A knee brace's calf cuff closes with loop-tape tabs, and I need what they close on. The cuff is 134 mm round, in two halves with seams at front and rear. Take the front seam as zero, with positive angles round the outer half.

The strap is bonded to the outer half at the back, from the rear seam (180) forward to 150 degrees, and runs from that seam round the inner half to -57. The tab, 15 wide, is sewn to its end there and can reach up to 19 degrees. Each closure must hold 55 N by itself, even when both seams stand 8 mm open, and the inner half must still lift off once the tab is peeled. Between the cuff's rim and its window there are 21 mm. Two a brace, so 40 a year; expect daily opening.

At about 0.1 N/mm² of hook-and-loop shear, 55 N needs 550 mm². The narrow wall suggests tape 13 wide, so the lap must be at least 42 mm with the seams open, or 58 with them closed.

On the outer half alone, the tab's 19 degrees give only 23 mm. So the strip runs on past the front seam, 53 degrees or 62 mm round the inner half, 4 degrees short of the strap's end, and lies there unbonded. The lap is then 72 degrees at 68.5 radius, 86 mm. With both seams 8 open it is 70: 70 x 13 = 910 mm², about 90 N.

The strip is bonded to the outer half only, back to 148 degrees, 2 short of the strap. A daily peel tugs at the bond's edge by the front seam, where its 13 mm of width counts and its length doesn't. Hook and loop part at roughly 0.2 N/mm, or 3 N; the glue must hold at least 1 N/mm in peel, or 13 N. It is hook tape, 1.5 thick, laser-cut to about 235 mm.

The model, in FreeCAD:

```python
"""Calf hook strip."""

import math

import FreeCAD as App
import Part
from FreeCAD import Vector

CALF_R = 67
TAPE_T, STRAP_GAP = 1.5, 2
STRAP_ROOT = 30
CALF_STRAP_END = 55
CALF_STRAP_W = 13
start = STRAP_GAP - CALF_STRAP_END
end = 180 - STRAP_ROOT - STRAP_GAP
thickness = TAPE_T
width = CALF_STRAP_W


def point(radius, angle):
    a = math.radians(angle)
    return Vector(-width / 2, radius * math.cos(a), radius * math.sin(a))


inner = [point(CALF_R, a) for a in (start, (start + end) / 2, end)]
outer = [point(CALF_R + thickness, a) for a in (start, (start + end) / 2, end)]
profile = Part.Wire([
    Part.Arc(*inner).toShape(),
    Part.LineSegment(inner[-1], outer[-1]).toShape(),
    Part.Arc(*reversed(outer)).toShape(),
    Part.LineSegment(outer[0], inner[0]).toShape(),
])
tape = Part.Face(profile).extrude(Vector(width, 0, 0))

result = tape
Part.show(result)
```
